- Sits under the turning knob of a centrifuge lid, lets it tighten smoothly and closes the gap round the stem.
- Below, the datum: the lid's flat top, with a 10 mm hole.
- Above: an aluminium thrust face, 22 mm across, with a 10 mm bore. Both its edges have 0.3 mm chamfers.
- Through it: a 9.94 mm stem that turns and slides.
- Load: up to 2.7 kN while the knob turns at 3 N m. The knob's rim is level with the thrust face and needs at least 1 mm of air above the lid.
- Sees ethanol, water and 121 °C steam.
- 600 a year, with no money for a die.

The washer must slip under load, give enough to seal and survive steam. PTFE does all three, and a carbon-filled grade is taken because it creeps less than the plain one. It is cut by water jet from 1.5 mm sheet, since a laser would drive toxic fumes out of it. So it needs no die, and that thickness keeps the knob's rim 1.5 mm off the lid.

The outside is 22 mm, to match the thrust face. The hole is 10.4 mm, which clears the stem by 0.23 mm a side and lets it slide. Between the chamfers the bush bears on about 271 mm², so 2.7 kN gives 10 MPa. PTFE creeps under such a load, so the washer is a wearing part, to be checked along with the seals.

The model, in FreeCAD:

```python
"""Sealing washer."""

import FreeCAD as App
import Part
from FreeCAD import Vector

WASHER_T, WASHER_HOLE = 1.5, 10.4
THRUST_R = 11

washer = Part.makeCylinder(THRUST_R, WASHER_T)
washer = washer.cut(Part.makeCylinder(WASHER_HOLE / 2, WASHER_T))

result = washer
Part.show(result)
```
